Between the lid of an 80 °C oven and the plastic divider above it there is a 5.0 mm space to insulate. Heights are from the lid's top; x and y are from its centre.

Two screw heads, 5.5 mm across, stand at (27, 0) and (-27, 0) and reach 4.1. An earthing strip 6 mm wide leaves the second one straight outward. A small solder tag beside the first may press into the insulation. A wire grommet 14 mm across and 1.2 mm high sits at (0, 16); its wires go straight up through a 9 mm hole in the divider. They may already be in place when the insulation goes in.

The divider's wall leaves a free circle of 67 mm. With 65 K across it, no more than 2 W should pass. Nothing rests on it. One per gauge, 1,500 gauges a year.

Melamine foam 5 mm thick fills the space, takes the heat and gives way to the solder tag. A steel-rule die cuts it flat.

The disc is 64 mm across, 1.5 mm clear of the divider's wall. A slot 14 mm wide runs from the grommet out to the edge, so the pad can be slid in round wires that are already through.

Two notches 9 mm wide, open to the edge, clear the screw heads by 1.75 mm a side. The one at -x also lets the earthing strip out. About 2,770 mm² of foam is left, which passes 0.038 × 0.00277 / 0.005 × 65 = 1.4 W.

CAD program (CadQuery, mm):

```python
"""Lid pad."""

import cadquery as cq

FOAM_T = 5
BOLT_R = 27
TIE_SCREWS = [(BOLT_R, 0), (-BOLT_R, 0)]
PAD_D = 64
PAD_NOTCH = 9
WIRE_AT = (0, 16)
GROMMET_D = 14

pad = (
    cq.Workplane("XY")
    .circle(PAD_D / 2)
    .extrude(FOAM_T)
    .pushPoints([(0, PAD_D / 2)])
    .slot2D(2 * (PAD_D / 2 - WIRE_AT[1]) + GROMMET_D, GROMMET_D, 90)
    .cutBlind(FOAM_T)
    .pushPoints([(1.5 * x, 1.5 * y) for x, y in TIE_SCREWS])
    .slot2D(BOLT_R + PAD_NOTCH, PAD_NOTCH)
    .cutBlind(FOAM_T)
)

result = pad
```
